The front wheel of a rubber track is pushed forward by a small hydraulic ram to keep the track tight. This part is the back of the wheel's fork: it takes the ram's push in the middle and passes it to the two fork legs.

Measured from the wheel's axis:
- The ram's rod, 22 mm thick, ends 104 mm behind the axis, with an M12 thread 24 mm deep in its end.
- The legs are 6 mm steel plates, 50 mm high, with inner faces 115 mm apart.
- The wheel's two rims have a radius of 75 mm. Between them, over 66 mm, its radius is only 51 mm.

When a stone enters the track, the ram pushes back with up to 12 kN. The part lives in mud. Yearly need: 240.

This is a short beam: 12 kN in the middle, legs 121 mm apart between centres. The moment is 12 kN × 121 mm / 4 = 363 Nm. A 20 mm plate, 50 mm high, with a 13.5 mm bolt hole has a section modulus of 36.5 × 20² / 6 = 2,430 mm³, which gives 149 N/mm². At 12 mm thick it would be 414 N/mm², beyond the yield of S355.

The block is laser-cut from S355, 115 mm long to fit between the legs, and welded to them. The bolt hole is drilled in a jig, since it is narrower than the plate is thick.

The rear face bears flat on the rod's end, and one M12 bolt through the middle holds them together. The front face stays 9 mm behind the wheel's rims. The bolt's head stands out further, but lies in the wheel's waist with more than 20 mm to spare.

The part in build123d (millimetres):

```python
"""Idler yoke.

x runs along the wheel's axis, y forward, z up; the origin is the middle of the rear face, 104 mm behind the wheel's axis."""

from build123d import *

CUT = Mode.SUBTRACT
CLEAR = {3: 3.4, 4: 4.5, 6: 6.6, 8: 9, 10: 11, 12: 13.5}  # clearance holes, ISO 273 medium


def facing(y):
    """Sketch plane at y, with coordinates (x, z); it extrudes to the rear."""
    return Plane.XZ.offset(-y)


def outline(plane, corners, radius=0):
    """A sketch through corners (u, v) or (u, v, radius)."""
    with BuildSketch(plane) as sketch:
        with BuildLine():
            Polyline(*(c[:2] for c in corners), close=True)
        make_face()
        for corner in corners:
            if r := corner[2] if len(corner) > 2 else radius:
                fillet(sketch.vertices().sort_by_distance((*corner[:2], 0))[0], r)
    return sketch.sketch


def slab(plane, corners, thickness, radius=0, mode=Mode.ADD):
    extrude(outline(plane, corners, radius), thickness, dir=plane.z_dir, mode=mode)


def rectangle(us, vs):
    return [(us[0], vs[0]), (us[1], vs[0]), (us[1], vs[1]), (us[0], vs[1])]


def pierce(plane, centres, d, thickness, length=0, angle=0):
    """Round holes, or slots with so much length between their centres, through a plate on that plane."""
    with BuildSketch(plane) as holes:
        with Locations(*centres):
            SlotCenterToCenter(length, d, rotation=angle) if length else Circle(d / 2)
    extrude(holes.sketch, thickness, dir=plane.z_dir, mode=CUT)


FORK_T = 6
FORK_X = 63.5
FORK_H = 50
YOKE_T = 20

with BuildPart() as yoke:
    slab(facing(YOKE_T), rectangle((FORK_T - FORK_X, FORK_X - FORK_T), (-FORK_H / 2, FORK_H / 2)), YOKE_T)
    pierce(facing(YOKE_T), [(0, 0)], CLEAR[12], YOKE_T)

result = yoke.part
```
